A loader arm has two parallel beams. Near the hull they need a spacer that keeps them apart and in line.

- Datum: the arm's middle plane. The bearing blocks inside the beams have their inner faces 53 mm to either side.
- Each block is 36 mm thick and has a 22 mm reamed bore, square to the middle plane and in line with the other.
- The beam's wall stands in front of each block, with a 26 mm hole round the same axis.
- The pivot pins beside it carry the arm's main loads. This part only holds the spacing.
- The beams are brought together from both sides during assembly and cannot move apart afterwards.
- Outdoors, in grit and spray; two a year.

Since the beams close in from both sides and then stay put, the spacer can be trapped between them and needs no screws. It is a plain bar with a shoulder at each end.

The middle is 25 mm across and 106 mm long, so its shoulders meet both blocks. It passes the 26 mm holes in the beams' walls with 0.5 mm all round. The spigots are 21.96 mm, a sliding fit in the reamed bores, and 30 mm long. That is more than their diameter, so they keep the blocks square to the bar, and it still leaves 6 mm of each bore free.

Turning gives round spigots and square shoulders directly. Each end is cut in its own chucking. The main loads go elsewhere, so 6061-T6 does: it is light and needs no plating against rust.

CAD program (CadQuery, mm):

```python
"""Cross bar. Spaces the two beams at their root"""

import cadquery as cq

ARM_Y = 71
BLOCK_W = 36
CROSS_D = 22
SLEEVE_D = 25
SPIGOT_L = 30


def turned(profile):
    """A body of revolution about z, through points (diameter, z)."""
    return (
        cq.Workplane("XZ")
        .polyline([(d / 2, z) for d, z in profile])
        .close()
        .revolve(360, (0, 0), (0, 1))
    )


CROSS_SPAN = ARM_Y - BLOCK_W / 2
CROSS_BAR_END = [(CROSS_D - 2, CROSS_SPAN + SPIGOT_L), (CROSS_D - 0.04, CROSS_SPAN + SPIGOT_L - 1), (CROSS_D - 0.04, CROSS_SPAN), (SLEEVE_D, CROSS_SPAN)]

bar = turned([(0, CROSS_BAR_END[0][1]), *CROSS_BAR_END, *[(d, -z) for d, z in CROSS_BAR_END[::-1]], (0, -CROSS_BAR_END[0][1])])

result = bar
```
